- Thirty a year are needed of this lid, which covers the battery bay of a patrol drone and is opened by hand at every battery change.
- It lies in a rebate 1.9 mm deep, with a ledge 9.6 mm wide. From the rebate's front edge (datum), this is 213 mm wide for 317 mm, then narrows to 137 mm at 421 mm.
- The deck's side edges run 134 mm from the centre. Its crown stands 52 mm above them at the datum, 61 mm at 179 mm aft, 68 mm at 354 mm and 82 mm at 429 mm. The lid must be flush with it.
- Ahead of the datum the deck is 3.6 mm thick. Within 60 mm of the centre it is free underneath for 15 mm.
- One M4 thumb screw, 398 mm aft on the centreline, is the only screw.
- Air suction, sun and light rain.

With a single screw at the rear, the front edge has to hold itself down. A hook does this: 40 mm wide and 3 mm thick, it reaches 10 mm past the lid's edge and passes 0.9 mm under the deck, so the lid can be tilted in and swung shut. Left empty, that gap would also let suction raise the front edge by up to 0.9 mm, out of flush. A pad of closed-cell sponge of medium firmness, 30 x 8 mm and 2 mm thick, is therefore stuck on top of the hook's tip. Squeezed to about half its thickness under the deck, it presses the edge down.

Sintering in PA12 makes hook and lid one piece. A formed sheet would need the hook glued on, just where each opening pries at it. Printing also follows the surface's steep rise at the rear without a tool.

The lid is 1.8 mm thick, which brings it flush in the 1.9 mm rebate, and the ledge supports its rim. The seam is 0.6 mm wide. It has no seal, and at the rear the ledge falls 1.6 mm toward the opening, so a bare seam would let rain in. For use in rain the whole seam is therefore covered with weatherproof tape 25 mm wide, stuck on skin that has been wiped dry and renewed at each battery change. A 4.5 mm hole takes the thumb screw. The piece is laid out at 25 degrees, as it stands in the printer.

The part in FreeCAD (millimetres):

```python
"""Fore hatch. Before its turn of 25 degrees for the printer, x = 0 is the centreline, y runs aft with the rebate's front edge at -578.6, and the deck's side edges lie at z = 528."""

import math
import FreeCAD as App
import Part
from FreeCAD import Vector

CREASE, BELLY = 528, 335
HULL = [
    (-975, 70, 406, 476, 539, 2.1, 58),
    (-960, 87, 395, 482, 544, 2.2, 62),
    (-930, 104, 383, 491, 551, 2.3, 62),
    (-880, 118, 366, 503, 558, 2.3, 54),
    (-810, 126, 347, 515, 565, 2.3, 38),
    (-730, 131, 337, 525, 571, 2.4, 22),
    (-660, 133, BELLY, CREASE, 575, 2.45, 14),
    (-400, 134, BELLY, CREASE, 589, 2.5, 14),
    (-225, 134, BELLY, CREASE, 596, 2.55, 14),
    (-150, 134, BELLY, CREASE, 610, 2.6, 14),
    (-50, 134, BELLY, CREASE, 616, 2.6, 14),
    (100, 134, BELLY, CREASE, 611, 2.6, 14),
    (400, 134, BELLY, CREASE, 599, 2.6, 14),
    (720, 123, BELLY, CREASE, 587, 2.6, 14),
    (840, 114, 346, CREASE, 581, 2.6, 14),
    (1300, 75, 414, CREASE, 558, 2.6, 14),
    (1590, 49, 457, CREASE, 543, 2.6, 14),
    (1630, 44, 474, CREASE, 540, 2.6, 14),
    (1660, 38, 502, CREASE, 538, 2.6, 14),
]
SIDE_SLOPE = 0.06  # lean of the sides, up and down from the crease
CROWN_SPOTS = (0, 0.08, 0.17, 0.28, 0.42, 0.6, 0.8)  # points of the crown's curve, as shares of its length
WALL = 1.8
DECK_WALL = 3.6
FORE_HATCH = [(106, -578), (106, -262), (68, -158)]  # half outlines
HATCH_R = 6
TONGUE_W = 40
LATCH_Y, LATCH_HOLE = -181, 4.5


def hull_row(y):
    """The sizes at y, on curves through the rows of HULL that never overshoot them."""
    k = min(max(sum(row[0] <= y for row in HULL) - 1, 0), len(HULL) - 2)
    rate = lambda i: [(b - a) / (HULL[i + 1][0] - HULL[i][0]) for a, b in zip(HULL[i], HULL[i + 1])]
    slope = lambda i: [2 * p * q / (p + q) if p * q > 0 else 0 for p, q in zip(rate(max(i - 1, 0)), rate(min(i, len(HULL) - 2)))]
    h = HULL[k + 1][0] - HULL[k][0]
    t = (y - HULL[k][0]) / h
    return [(1 + 2 * t) * (1 - t) ** 2 * a + t * (1 - t) ** 2 * h * p + t * t * (3 - 2 * t) * b + t * t * (t - 1) * h * q
            for a, b, p, q in zip(HULL[k], HULL[k + 1], slope(k), slope(k + 1))][1:]


def hull_sizes(y, inset):
    """The deck's sizes at y, so far inside the skin."""
    w, _, crease, crown, n, _ = hull_row(y)
    dw, _, _, dc, _, _ = [inset * math.hypot(1, b - a) for a, b in zip(hull_row(y - 0.5), hull_row(y + 0.5))]
    return w - dw, crease, crown - dc, n


def crown_z(y, inset=0):
    return hull_sizes(y, inset)[2]


def spline(points, knots, start, end):
    """A cubic spline through the points at the given knots, with the given derivatives at its ends."""
    n = len(points) - 1
    h = [b - a for a, b in zip(knots, knots[1:])]
    d = [(b - a) * (1 / s) for a, b, s in zip(points, points[1:], h)]
    # derivatives at the points, for a steady curvature across each of them
    c, g = [0.0], [start]
    for i in range(1, n):
        pivot = 2 * (h[i - 1] + h[i]) - h[i] * c[i - 1]
        c.append(h[i - 1] / pivot)
        g.append(((d[i - 1] * h[i] + d[i] * h[i - 1]) * 3 - g[i - 1] * h[i]) * (1 / pivot))
    m = [end]
    for i in reversed(range(n)):
        m.append(g[i] - m[-1] * c[i])
    m = m[::-1]
    poles = [points[0], points[0] + m[0] * (h[0] / 3)]
    for i in range(1, n):
        poles.append(points[i] + (m[i] * (h[i - 1] + h[i]) + (m[i + 1] - d[i] * 3) * h[i - 1]) * (1 / 3))
    poles += [points[n] - m[n] * (h[n - 1] / 3), points[n]]
    curve = Part.BSplineCurve()
    curve.buildFromPolesMultsKnots(poles, [4] + [1] * (n - 1) + [4], knots, False, 3)
    return curve.toShape()


def hull_edges(y, inset):
    """The deck's outline at y, and its two ends on the crease."""
    w, crease, crown, n = hull_sizes(y, inset)
    ends = Vector(w, y, crease), Vector(-w, y, crease)
    flip = lambda points: [Vector(-p.x, p.y, p.z) for p in points[::-1]]
    rises = [math.sin(math.pi / 2 * k / 200) for k in range(201)]
    fine = [Vector((w - SIDE_SLOPE * (crown - crease) * t) * (1 - t**n) ** (1 / n), y, crease + (crown - crease) * t) for t in rises]
    run = [0]
    for a, b in zip(fine, fine[1:]):
        run.append(run[-1] + (b - a).Length)
    half = []
    for share in CROWN_SPOTS:
        s = run[-1] * share
        i = sum(r <= s for r in run) - 1
        half.append(fine[i] + (fine[i + 1] - fine[i]) * ((s - run[i]) / (run[i + 1] - run[i])))
    ways = [Vector(-SIDE_SLOPE, 0, way) * run[-1] for way in (1, -1)]
    knots = [float(u) for u in (*CROWN_SPOTS, 1, *(2 - share for share in CROWN_SPOTS[::-1]))]
    return spline([*half, fine[-1], *flip(half)], knots, *ways), ends


def stations(y0, y1):
    """Steps on an even grid between the two ends."""
    step = 15
    return [y0, *(y for y in range(-990, y1, step) if y0 + step / 3 < y < y1 - step / 3), y1]


def hull_shell(y0, y1, wall):
    """The skin of the deck between two stations."""
    def section(y):
        (outer, rim), (inner, lip) = hull_edges(y, 0), hull_edges(y, wall)
        return Part.Wire([outer, Part.makeLine(rim[1], lip[1]), inner, Part.makeLine(lip[0], rim[0])])

    return Part.makeLoft([section(y) for y in stations(y0, y1)], True, False, False, 8)


def hatch_prism(half):
    points = [Vector(x, y, CREASE + 4) for x, y in [*half, *((-x, y) for x, y in half[::-1])]]
    prism = Part.Face(Part.makePolygon(points + points[:1])).extrude(Vector(0, 0, 146))
    return prism.makeFillet(HATCH_R, [e for e in prism.Edges if e.BoundBox.ZLength > 100])


def hatch(half, latch):
    lid = hull_shell(half[0][1] - 10, half[-1][1] + 10, WALL).common(hatch_prism(half))
    top = latch.multVec(Vector(0, 0, 3))
    down = latch.Rotation.multVec(Vector(0, 0, -1))
    return lid.cut(Part.makeCylinder(LATCH_HOLE / 2, 8, top, down))


def tongue(y, skin, seat):
    """Sits under a hatch's front edge at y; it hooks under the deck, 0.9 clear of the depth given as skin."""
    top = crown_z(y - 10, skin) - 0.9
    profile = [
        (y - 10, top - 3),
        (y + 40, top - 3),
        (y + 40, crown_z(y + 40, seat)),
        (y + 14, crown_z(y + 14, seat)),
        (y + 14, top),
        (y - 10, top),
    ]
    points = [Vector(-TONGUE_W / 2, a, z) for a, z in profile]
    return Part.Face(Part.makePolygon(points + points[:1])).extrude(Vector(TONGUE_W, 0, 0))


latch_slope = math.degrees(math.atan(crown_z(LATCH_Y + 0.5) - crown_z(LATCH_Y - 0.5)))
latch = App.Placement(Vector(0, LATCH_Y, crown_z(LATCH_Y) + 0.1), App.Rotation(Vector(1, 0, 0), latch_slope))

lid = hatch(FORE_HATCH, latch)
lid = lid.fuse(tongue(FORE_HATCH[0][1], DECK_WALL, WALL / 2)).removeSplitter()  # a sponge pad stuck on its tip takes up the 0.9

NESTED = App.Placement(Vector(0, 0, 0), App.Rotation(Vector(1, 0, 0), 25))  # the fore hatch stands aslant in the printer

result = lid.transformed(NESTED.toMatrix())
Part.show(result)
```
